Design the pivot for a thumb-operated wheel in a floor register. Measure from the boss face it seats on.

- Boss: 1 mm sheet with a 5.2 mm hole. Behind it is a hollow 10 mm wide at its floor and 3.5 mm deep. The pivot is fitted from the wheel's side and fixed for good.
- Wheel hub: 1.2 mm sheet with a 6.4 mm hole. Powder adds about 0.08 mm to each surface. About 0.2 mm of play should remain, across and endwise.
- The hub's inner side is a recess, 9 mm wide at its floor and flaring at 45°. A moving bar passes 8 mm from the boss face.
- Load: up to 175 N across the axis, acting 4 mm from the boss face.
- The wheel swings 94°, unlubricated, in damp air.
- 200,000 a year.

Riveting must fix the stud without clamping the wheel, so it is a shoulder rivet: cold headed from C10C wire, zinc plated, and spun over behind the boss.

The journal is 6 mm in diameter and 1.6 mm long. Powder takes the hub's hole to 6.24 mm and its thickness to 1.36 mm, so the journal allows 0.24 mm of play both ways. The shoulder seats on the boss and keeps that endwise play whatever the riveting force.

A head 8 mm wide and 1.8 mm high keeps the wheel on. It sits in the hub's recess and ends 3.4 mm from the boss face, well short of the moving bar. Powder narrows the recess's floor to 8.93 mm, so the edge of a 9 mm head would meet the flare first. With the wheel pushed 0.12 mm aside, that would leave only 0.09 mm of endwise play. At 8 mm wide, the head clears the flare and still overlaps the hub's hole by 0.88 mm all round.

The 5 mm tail is formed into a head 7 mm wide and 0.8 mm high, inside the hollow. At the shoulder, 175 N × 4 mm over 12.3 mm³ gives 57 MPa. The thin boss will yield before the stud does.

The model, in CadQuery:

```python
"""Wheel stud. A shoulder rivet, as set; z = 0 is its seat on the end plate's boss"""

import cadquery as cq

PLATE_T = 1
WHEEL_T = 1.2
STUD_D, STUD_HEAD_D, STUD_HEAD_H, STUD_TAIL_D, STUD_SET_D, SIDE_PLAY = 6, 8, 1.8, 5, 7, 0.2
SET_H = 0.8
JOURNAL_L = WHEEL_T + 2 * SIDE_PLAY

stud = (
    cq.Workplane("XY")
    .circle(STUD_D / 2)
    .extrude(-JOURNAL_L)
    .faces(">Z")
    .workplane()
    .circle(STUD_TAIL_D / 2)
    .extrude(PLATE_T)
    .faces("<Z")
    .workplane()
    .circle(STUD_HEAD_D / 2)
    .extrude(STUD_HEAD_H)
    .faces(">Z")
    .workplane()
    .circle(STUD_SET_D / 2)
    .extrude(SET_H)
    .faces("<Z or >Z")
    .edges()
    .fillet(SET_H / 2)
)

result = stud
```
